Behind a robot's turning head is a hand hole to its cable room, 110 mm wide and 30 mm high, which needs a removable cover. Take the hole's centre as the datum, and left and right as seen from inside the head, looking out through the hole. The flat face round it runs from −104 to 80 mm across and from −61 to 32 mm in height, with its upper left corner cut off from (−102, 12) to (−81, 32). It has five M5 threads, 11 mm deep, at (−90, −36), (−90, 8), (−11, −36), (67, −36) and (67, 8). The cover keeps out spatter and dust and carries no load beyond a knock. It is in plain view on the painted robot. Quantity: 3,000 a year.

With no load to carry, a flat plate is enough: 3 mm S235, laser-cut, deburred and painted to match the head. A formed rim would need bending and would add nothing on a flat face.

The plate measures 173 × 66 mm. It reaches 7 mm above the hole and stays about 3 mm or more inside the edges of the face, so small errors in the casting's outline don't show as an overhang. Its upper left corner is cut to follow the face. The five holes are 5.5 mm, which lets the plate shift a little on its screws. M5 × 12 screws then enter the threads by 9 mm and don't reach the bottom.

The part in build123d (millimetres):

```python
"""Housing cover, drawn as seen from inside the head. The hole's centre is at (-59, 228), and the outer face at z = 0."""

from build123d import *

CLEAR = {2.5: 2.9, 3: 3.4, 4: 4.5, 5: 5.5, 6: 6.6, 8: 9, 10: 11, 12: 13.5, 16: 18}
SHEET_T = 3
HOUSING_COVER_SCREWS = [(-149, 192), (-149, 236), (-70, 192), (8, 192), (8, 236)]


def outline(corners):
    """A sketch through corners (u, v, radius)."""
    area = sum(a[0] * b[1] - b[0] * a[1] for a, b in zip(corners, [*corners[1:], corners[0]]))
    with BuildSketch() as sketch:
        Polygon(*[c[:2] for c in corners[::1 if area > 0 else -1]], align=None)
        for u, v, radius in corners:
            if radius:
                fillet(sketch.vertices().sort_by_distance((u, v, 0))[0], radius)
    return sketch.sketch


def sized(points, *size):
    return [(*p, *size) for p in points]


corners = [(-157, 184, 6), (16, 184, 6), (16, 250, 8), (-146, 250, 6), (-157, 240, 6)]
thickness = SHEET_T
holes = sized(HOUSING_COVER_SCREWS, CLEAR[5])
slots = ()
windows = ()

with BuildPart() as part:
    with BuildSketch():
        add(outline(corners))
        for x, y, d in holes:
            with Locations((x, y)):
                Circle(d / 2, mode=Mode.SUBTRACT)
        for x, y, length, width in slots:
            with Locations((x, y)):
                SlotOverall(length, width, mode=Mode.SUBTRACT)
        for window in windows:
            add(outline(window), mode=Mode.SUBTRACT)
    extrude(amount=thickness)

result = part.part
```
